The nose of a small two-wheeled robot rests on the floor through the underside of its own spinning weapon. This part makes the contact, spinning with the weapon while the robot drives.

- Mates with an M4 stud that sticks 3 mm out of a thin nut, 7 mm across flats. Datum: that nut's lower face.
- The floor lies 6 mm below the datum, measured along the stud, which leans 4 degrees from upright.
- Load: about 0.7 N of robot, at up to 13,500 rpm, clockwise seen from above.
- Floor: dry, with seams up to 0.5 mm, to be crossed in any direction.
- It must not work loose, and should be quick to replace when worn.
- One a year, and spares.

Acetal slides easily on a dry floor and turns cleanly from bar. The part is a 12 mm round nut, 6 mm high, with a spherical underside of 12 mm radius.

With a 4 degree lean the dome touches only 12 × sin 4° = 0.8 mm from the spin axis, so the rubbing speed is about 1.2 m/s at 13,500 rpm and the drag has a tiny lever. The dome's edge stands 30 degrees round from its centre. Even on the less favourable side of the lean it climbs 12 × (1 − cos 26°) = 1.2 mm, well over the seam height.

The 3.3 mm hole is 3.6 mm deep at full width for 3 mm of stud, so the nut seats on its face. The point of a common drill cuts 1 mm further and ends at 4.6 mm, which leaves 1.4 mm under it to wear. A hole 4.6 mm deep at full width would leave only 0.4 mm. Floor drag turns a right-hand thread tighter in this direction, but only with about 0.2 × 0.7 N × 0.8 mm = 0.1 N mm. When a hit stops the weapon, the nut tries to spin on and unscrews: it weighs 0.78 g and has ½ × 0.78 × 6² = 14 g mm² of inertia, so a stop from 13,500 rpm in 1 ms puts about 20 N mm on the thread. With a thread tapped for the whole stud, only finger tightness would hold it against that. The thread is therefore tapped only 1.5 mm deep, the tap's tapered lead included. That lead is 2 to 3 threads long, or 1.4 to 2.1 mm, and beyond 1.5 mm it would cut away the plastic that is to grip. The stud then presses its own thread into the plastic beyond and is gripped much as in a nylon-insert nut, which holds some 100 N mm. Even half of that is over twice the 20 N mm of a hit. The nut still seats on its face, and comes off by hand or with pliers on its rim.

The part in build123d (millimetres):

```python
"""Skid nut. Its face on z = 0, the dome below."""

from math import sqrt
from build123d import *

STUD_D = 4
SKID_D, SKID_H, SKID_R = 12, 6, 12  # acetal, its flat dome rides over floor seams; the floor's drag tightens it
SKID_TAP_DEPTH, SKID_DRILL, SKID_DRILL_DEPTH, SKID_DRILL_POINT = 1.5, 3.3, 3.6, 1  # beyond the tap, its lead included, the stud presses its own thread and is gripped

rim = SKID_R - SKID_H - sqrt(SKID_R**2 - (SKID_D / 2) ** 2)
with BuildPart() as skid:
    with BuildSketch(Plane.XZ):
        with BuildLine():
            Polyline((0, -SKID_H), (0, 0), (SKID_D / 2, 0), (SKID_D / 2, rim))
            RadiusArc((SKID_D / 2, rim), (0, -SKID_H), SKID_R)
        make_face()
    revolve(axis=Axis.Z)
    with BuildSketch(Plane.XZ):  # the drilled hole, down to its point
        Polygon((0, 0), (0, -SKID_DRILL_DEPTH - SKID_DRILL_POINT), (SKID_DRILL / 2, -SKID_DRILL_DEPTH), (SKID_DRILL / 2, 0), align=None)
    revolve(axis=Axis.Z, mode=Mode.SUBTRACT)
    Hole(STUD_D / 2, SKID_TAP_DEPTH)  # M4

result = skid.part
```
